The lid of a pool robot is held by a hand latch in a roof window, and we need the part that carries this latch and keeps dirty water from passing between the window and the clean space inside the lid. Take the window's centre as datum, x outboard, heights from the deck below. The window is 32 (x) by 73 mm, with the roof's underside at 58.2. The latch turns on 4 mm trunnions, 80 mm over their ends, along y at x = 12 and height 55.9. Its leg is 2.5 mm thick, 72 wide at the trunnions and 32 wide from 30 mm below them, hangs upright when shut and swings 7° inboard; its 19.8 mm wide hook reaches x = 17.8 and passes down through the deck. A 6 mm coil spring, 26 mm long as fitted, pushes the leg outboard at height 27 with under 5 N. Two lid bosses for 3.5 mm screws face down at x = -2, y = ±44, height 46. Allow 100 N downward on the trunnions. We need 40,000 a year.

The part has to be a bearing, a spring seat and a water barrier, so I make it a closed well from roof to deck, moulded in ABS with walls of 2.0 to 2.4 mm. It stops 0.2 mm above the deck. A channel on the outboard side lets the hook go down.

The trunnions drop into 4.4 mm seats that are open at the top. The lid's roof then closes them, so no cap or pin is needed. Two stops at the foot hold the leg upright when shut. Three ribs on the inboard wall cradle the spring: the middle one carries it and the outer two keep it from rolling.

Two ears, 3 mm thick and 12 wide, meet the bosses. The 100 N acts 14 mm outboard of the screws, so the well's inboard edge bears on the roof, 16 mm to their other side. Each ear then carries about 94 N, 5.3 mm from the wall: 6 × 94 × 5.3 / (12 × 3²) = 28 MPa, which ABS takes for a short lift. The outside is parted at the ears and the core comes down through the well, so the mould needs no slide.

CAD program (CadQuery, mm):

```python
"""Latch housing. A well under the window, which bears the latch and keeps unfiltered water out of the hood.

The part's x and y start at the window's centre, its z 85 mm below the deck, which lies at RIM_Z. Constants that end in _X count from the robot's middle.
"""

from math import radians, tan
import cadquery as cq

WALL = 2.8  # the lid's roof
THIN = 2.5  # the latch's leg
DRAFT = 1
PLAY = 0.2  # a side, between mouldings
PASS = {2.9: 3.3, 3.5: 3.9, 4.2: 4.6}
RIM_Z = 85
POD_TOP = 146
WINDOW_X = 162
WINDOW_W = 32
WINDOW_L = 73
LATCH_X = 174
LATCH_Z = POD_TOP - WALL - 2.3
HOOK = 4.5
LATCH_SPRING_Z = 112
LATCH_SCREWS, LATCH_EAR_Z = [(-2, y) for y in (-44, 44)], 131
LATCH_WALL_X = WINDOW_X - WINDOW_W / 2 + (POD_TOP - WALL - LATCH_SPRING_Z) * tan(radians(DRAFT))
PIVOT_D = 4
EAR_T = 3


def prism(sketch, z0, z1, draft=DRAFT):
    """A sketch drawn from z0 to z1, narrowing by the draft as it goes."""
    plane = cq.Plane(origin=(0, 0, z0), xDir=(1, 0, 0), normal=(0, 0, z1 - z0))
    return cq.Workplane(plane).placeSketch(sketch).extrude(abs(z1 - z0), taper=draft)


def block(x0, x1, y0, y1, z0, z1, draft=DRAFT):
    """A box with these sizes at z0, narrowing toward z1."""
    base = cq.Workplane("XY", origin=((x0 + x1) / 2, (y0 + y1) / 2, z0))
    return base.rect(x1 - x0, y1 - y0).extrude(z1 - z0, taper=draft)


def well_plan(grow):
    """The window's outline, with a channel that the hook goes down."""
    x, y, c = WINDOW_W / 2 + grow, WINDOW_L / 2 + grow, 11 + grow
    end = LATCH_X - WINDOW_X + THIN / 2 + HOOK + 1.5 + grow
    return (
        cq.Sketch()
        .polygon([(-x, -y), (x, -y), (x, -c), (end, -c), (end, c), (x, c), (x, y), (-x, y), (-x, -y)])
        .vertices("<Y or >Y")
        .fillet(3 + grow)
        .reset()
        .vertices(">X")
        .fillet(1 + grow)
        .reset()
    )


top, foot, pivot, wall_x = POD_TOP - WALL, RIM_Z + PLAY, LATCH_X - WINDOW_X, LATCH_WALL_X - WINDOW_X

ears = (
    cq.Workplane("XY", origin=(-2, 0, LATCH_EAR_Z - EAR_T))
    .box(12, 2 * (44 + 4.2), EAR_T, centered=(True, True, False))
    .edges("|Z")
    .fillet(3)
    .faces(">Z")
    .workplane(origin=(0, 0, 0))
    .pushPoints(LATCH_SCREWS)
    .hole(PASS[3.5])
)
groove = cq.Workplane("XY", origin=(pivot, 0, LATCH_Z)).box(4.4, 90, top + 1 - LATCH_Z, centered=(True, True, False))
pivot_seat = cq.Workplane("XZ", origin=(pivot, 0, LATCH_Z)).circle(PIVOT_D / 2 + PLAY).extrude(45, both=True)

part = (
    prism(well_plan(2.2), LATCH_EAR_Z, top)
    .union(prism(well_plan(2.2), LATCH_EAR_Z, foot))
    .union(ears)
    .cut(prism(well_plan(0), top, foot))
    .cut(groove)
    .cut(pivot_seat)
)

# stops for the latch's leg, and three ribs that cradle its spring
stop = block(pivot + THIN / 2 - 0.03, WINDOW_W / 2 + 0.5, 12.7, 14.5, foot, foot + 10)
part = part.union(stop).union(stop.mirror("XZ"))
for y, z in ((-4, 3), (0, -3.2), (4, 3)):
    part = part.union(block(wall_x - 1.2, wall_x + 3, y - 1, y + 1, foot, LATCH_SPRING_Z + z, draft=0.6))

result = part
```
